- Ends a delta robot's forearm rod and holds the plastic liner in which a 14 mm ball turns.
- Datum: ball centre; z along the rod, x toward the neighbouring rod, where the ball comes from.
- Liner: pressed in along x; 18 across from x +1 to −8, then 9.3 across to −10.8.
- Tube: carbon, 14 outside, 12 bore, starts at z 68; bonded with 0.1 on the diameter.
- Spring fork: turns at z 50 on two M4 shoulder screws, one on each side along y. Their 5 mm shoulders seat 7.4 from the rod's axis; the fork's legs stand 16.4 apart.
- Load: 450 N along the rod, reversing; 97 N from the spring.
- Fast-moving, so light.
- 1,440 a year.

Light and mostly round means turned 6061. Spigot and shank are turned on a centre, then the ball-shaped cup, and a mill opens the cup and cuts the screw seats.

The cup is 26 mm across, which leaves 4 mm round the mouth of the 18 mm liner and 2 mm behind its small end. The thinnest wall, about 1 mm, is at the inner corner of the liner's seat. A flat at x +1 opens the cup so the ball can enter. It runs out along the shank between z 14 and 33, with a large radius at its root, so the section grows gradually where the rod's force passes.

The shank is 16 mm, 0.2 mm clear of each fork leg. At z 50 two 6 mm spot faces, 7.4 mm from the axis, give the shoulder screws a flat seat.

The spigot is 11.9 mm across and 20 mm long. At 450 N its bond sees 450 / (π × 11.9 × 20) = 0.6 MPa. The spring pulls 50 mm from the ball and bends the bond with 97 × 50 = 4,850 N mm, which adds up to 4,850 / (π × 5.95² × 20) = 2.2 MPa. An epoxy good for 15 MPa in shear carries the 2.8 MPa together five times over.

The model, in FreeCAD:

```python
"""Rod socket."""

import math
import FreeCAD as App
import Part
from FreeCAD import Vector

EDGE = 0.5  # lead-in on bores and spigots, and the break on edges that a hand meets
CUP_D, CUP_MOUTH, SHANK_D, SHANK_END, SPIGOT = 26, 1, 16, 68, 20
RELIEF, RELIEF_ROUND = (14, 36), 6.35  # the slope on which the flat of the cup runs out: its far end lies 1 outside the shank, so it leaves the shank at z 33
LINER_D = 18
LINER_DEPTH = 8
LINER_BOSS_D = 9.5
LINER_BOSS_DEPTH = 11
TUBE_BORE = 12
BOND = 0.1
PIVOT = 50
PIVOT_SEAT = 7.4
PIVOT_SEAT_D = 6


def bore(place, d, depth):
    """A flat-bottomed hole into the face at the given place."""
    return Part.makeCylinder(d / 2, depth, Vector(0, 0, -depth)).transformed(place.toMatrix())


def lead_in(place, d, size=EDGE):
    depth = size + 0.1
    return Part.makeCone(d / 2 - 0.1, d / 2 + size, depth, Vector(0, 0, -depth)).transformed(place.toMatrix())


def radial(angle, r, z):
    """A place on the side of a round piece, with z pointing out."""
    turn = App.Placement(Vector(0, 0, 0), App.Rotation(Vector(0, 0, 1), angle))
    return turn * App.Placement(Vector(r, 0, z), App.Rotation(Vector(0, 1, 0), 90))


def socket_blank():
    spigot, tip = (TUBE_BORE - BOND) / 2, SHANK_END + SPIGOT
    # the neck round touches both the ball and the shank
    neck = 4
    cx = SHANK_D / 2 + neck
    cz = math.sqrt((CUP_D / 2 + neck)**2 - cx**2)
    half_angle = math.atan2(cz, cx) / 2
    on_ball = Vector(cx, 0, cz) * (CUP_D / 2 / (CUP_D / 2 + neck))
    on_shank = Vector(SHANK_D / 2, 0, cz)
    bottom = Vector(0, 0, -CUP_D / 2)

    ball = Part.Arc(bottom, Vector(CUP_D / 2, 0, 0), on_ball).toShape()
    neck_round = Part.Arc(on_ball,
                          Vector(cx - neck * math.cos(half_angle), 0, cz - neck * math.sin(half_angle)),
                          on_shank).toShape()
    outline = Part.makePolygon([
        on_shank,
        Vector(SHANK_D / 2, 0, SHANK_END - EDGE),
        Vector(SHANK_D / 2 - EDGE, 0, SHANK_END),
        Vector(spigot, 0, SHANK_END),
        Vector(spigot, 0, tip - EDGE),
        Vector(spigot - EDGE, 0, tip),
        Vector(2, 0, tip),
        Vector(0, 0, tip - 2 * math.sqrt(3)),
        bottom,
    ])
    half = Part.Face(Part.Wire([ball, neck_round] + outline.Edges))
    return half.revolve(Vector(0, 0, 0), Vector(0, 0, 1), 360)


def relief_cutter():
    y = -CUP_D
    slope = math.atan2(SHANK_D / 2 + 1 - CUP_MOUTH, RELIEF[1] - RELIEF[0])
    t = RELIEF_ROUND * math.tan(slope / 2)
    start = Vector(CUP_MOUTH, y, RELIEF[0] - t)
    middle = Vector(CUP_MOUTH + RELIEF_ROUND * (1 - math.cos(slope / 2)), y,
                    RELIEF[0] - t + RELIEF_ROUND * math.sin(slope / 2))
    end = Vector(CUP_MOUTH + t * math.sin(slope), y, RELIEF[0] + t * math.cos(slope))
    outline = Part.makePolygon([
        end,
        Vector(SHANK_D / 2 + 1, y, RELIEF[1]),
        Vector(CUP_D, y, RELIEF[1]),
        Vector(CUP_D, y, -CUP_D),
        Vector(CUP_MOUTH, y, -CUP_D),
        start,
    ])
    relief = Part.Face(Part.Wire([Part.Arc(start, middle, end).toShape()] + outline.Edges))
    return relief.extrude(Vector(0, 2 * CUP_D, 0))


socket = socket_blank().cut(relief_cutter())

mouth = radial(0, CUP_MOUTH, 0)
socket = socket.cut(bore(mouth, LINER_D, CUP_MOUTH + LINER_DEPTH))
socket = socket.cut(lead_in(mouth, LINER_D, 0.3))
socket = socket.cut(bore(mouth, LINER_BOSS_D, CUP_MOUTH + LINER_BOSS_DEPTH))

for a in (90, -90):
    socket = socket.cut(bore(radial(a, SHANK_D / 2, PIVOT), PIVOT_SEAT_D, SHANK_D / 2 - PIVOT_SEAT))
socket = socket.cut(bore(radial(90, SHANK_D / 2, PIVOT), 4, SHANK_D))

result = socket.removeSplitter()
Part.show(result)
```
